Each end of our robot wears a bought pressure-sensitive rubber edge. We need what holds it to the chassis.

The chassis offers a steel bar, 4 mm thick and 20 mm high, that runs round the end and stops on each flank 118 mm from the robot's middle. Its outer face has flanks 704 mm apart, corners of 69 mm radius and an end of 474 mm radius about the robot's centre. It can be drilled and tapped anywhere.

The rubber's groove is a dovetail 3 mm deep, 9 mm wide at the mouth and 12 mm at the bottom, centred 7 mm above the bar's lower edge. The rubber starts on each flank 128 mm from the robot's middle. Its lead passes through the bar 8.5 mm above the groove's centre, in a 4.6 mm bush.

Kicks reach 200 N. The rubber must be replaceable. 2,000 a year.

One constant section all the way round means an extruded profile, cut to length and rolled to the bar's outline. 6063-T6 is the usual alloy for it.

The section fills the rubber's groove: 3 mm thick, 9 mm wide at the bar and 12 mm outside. The rubber snaps over it and peels off for replacement. Its top edge is 6 mm above the centre line, just under the lead's bush, which begins at 6.2 mm.

Seven countersunk M3 screws hold it, with heads flush so that the rubber seats. Five sit 19° apart round the end, about 157 mm. One more sits near each tip, in the 10 mm that stick out beyond the rubber. The longest stretch without a screw, about 270 mm, runs round each corner, so a pull there is the first thing to test.

Black anodising protects the tips that show.

The model, in CadQuery:

```python
"""Bumper carrier. The origin is on the floor under the robot's centre; the bar's lower edge is at z = 25."""

import math
import cadquery as cq

CLEAR = {3: 3.4, 4: 4.5, 5: 5.5, 6: 6.6, 8: 9, 10: 11}  # ISO 273 clearance holes
SINK = 2.24  # ISO 10642 head over its thread
SIDES = (-1, 1)  # left, right


def polar(radius, angle, centre=(0, 0)):
    return centre[0] + radius * math.cos(math.radians(angle)), centre[1] + radius * math.sin(math.radians(angle))


BODY_R, BODY_Y, CORNER_R = 475, 353, 70  # the robot's outline; the bar's outer face lies 1 mm inside it
BUMPER_Z = 32
CARRIER = [(0, -4.5), (3, -6), (3, 6), (0, 4.5)]  # dovetail under the bumper
CARRIER_X, CARRIER_SCREW_X = 118, 124  # the carrier's last screw shows beyond the bumper's end
CARRIER_ANGLES = (-38, -19, 0, 19, 38)
BASE_INSET = 5
RIM_T = 4

CORNER_ANGLE = math.degrees(math.asin((BODY_Y - CORNER_R) / (BODY_R - CORNER_R)))
CORNER_AT = polar(BODY_R - CORNER_R, CORNER_ANGLE)
RIM_INSET = BASE_INSET - RIM_T


def round_the_end(section, inset, z, start=CARRIER_X):
    """Sweeps a section (outward, up) round the +x end, from flank to flank."""
    y, corner = BODY_Y - inset, polar(BODY_R - inset, CORNER_ANGLE)
    middle = polar(CORNER_R - inset, (90 + CORNER_ANGLE) / 2, CORNER_AT)
    path = (
        cq.Workplane("XY", origin=(0, 0, z))
        .moveTo(start, y)
        .lineTo(CORNER_AT[0], y)
        .threePointArc(middle, corner)
        .threePointArc((BODY_R - inset, 0), (corner[0], -corner[1]))
        .threePointArc((middle[0], -middle[1]), (CORNER_AT[0], -y))
        .lineTo(start, -y)
        .wire()
    )
    return cq.Workplane("YZ", origin=(start, y, z)).polyline(section).close().sweep(path)


def on_rim(angle, z, out=0):
    return cq.Plane(
        origin=(*polar(BODY_R - RIM_INSET + out, angle), z), xDir=(0, 0, 1), normal=(*polar(1, angle), 0)
    )


def carrier_screws(out=0):
    flanks = [
        cq.Plane(
            origin=(CARRIER_SCREW_X, s * (BODY_Y - RIM_INSET + out), BUMPER_Z), xDir=(0, 0, 1), normal=(0, s, 0)
        )
        for s in SIDES
    ]
    return [*flanks, *(on_rim(angle, BUMPER_Z, out) for angle in CARRIER_ANGLES)]


part = round_the_end(CARRIER, RIM_INSET, BUMPER_Z)
for place in carrier_screws(CARRIER[1][0]):
    part = (
        part.copyWorkplane(cq.Workplane(place))
        .pushPoints([(0, 0)])
        .cskHole(CLEAR[3], SINK * 3, 90, depth=5)
    )

result = part
```
